Design the side plate of a boom for a hand-worked hydraulic model. Two plates run parallel, with the cylinders between them.

- Three steel pins of 2 mm pass through both plates, on one straight line. Taking the mast pin as datum, the lifting cylinder's pin is at 94 mm and the stick's pin at 123 mm.
- The plates must turn on the pins by hand without binding.
- Collars 5.5 mm across bear on the outer faces.
- The lifting cylinder pushes with up to 7.5 N. With the arm's end blocked, the pair sees a bending moment of 0.08 N·m at the 94 mm pin.
- It is used indoors by children. 40,000 plates a year.

Three pins in a line ask for no more than a straight bar. I cut it from 3 mm plywood on the laser, 139 mm long and 13 mm wide, going 8 mm past the end pins. The corners are rounded to 6 mm, which makes the ends almost round and leaves nothing sharp for small hands.

The holes are 2.2 mm, 0.2 over the pin, so the plate turns freely and the hole needs no second operation. Beside each hole there is 5.4 mm of wood, and the 5.5 mm collar sits fully on the plate.

The weakest section is at the cylinder's pin. Half of 0.08 N·m is 40 N·mm on about 84 mm³, or 0.5 MPa, far below what plywood bears. The width therefore serves handling more than the cylinder.

The model, in build123d:

```python
"""Boom side."""

from build123d import *

PLY = 3
PIN_HOLE = 2.2
BOOM_L, BOOM_W, BOOM_END, BOOM_R, BOOM_ROD = 123, 13, 8, 6, 94

with BuildPart() as boom:
    with BuildSketch():
        with Locations((BOOM_L / 2, 0)):
            RectangleRounded(BOOM_L + 2 * BOOM_END, BOOM_W, BOOM_R)
        with Locations((0, 0), (BOOM_ROD, 0), (BOOM_L, 0)):
            Circle(PIN_HOLE / 2, mode=Mode.SUBTRACT)
    extrude(amount=PLY)

result = boom.part
```
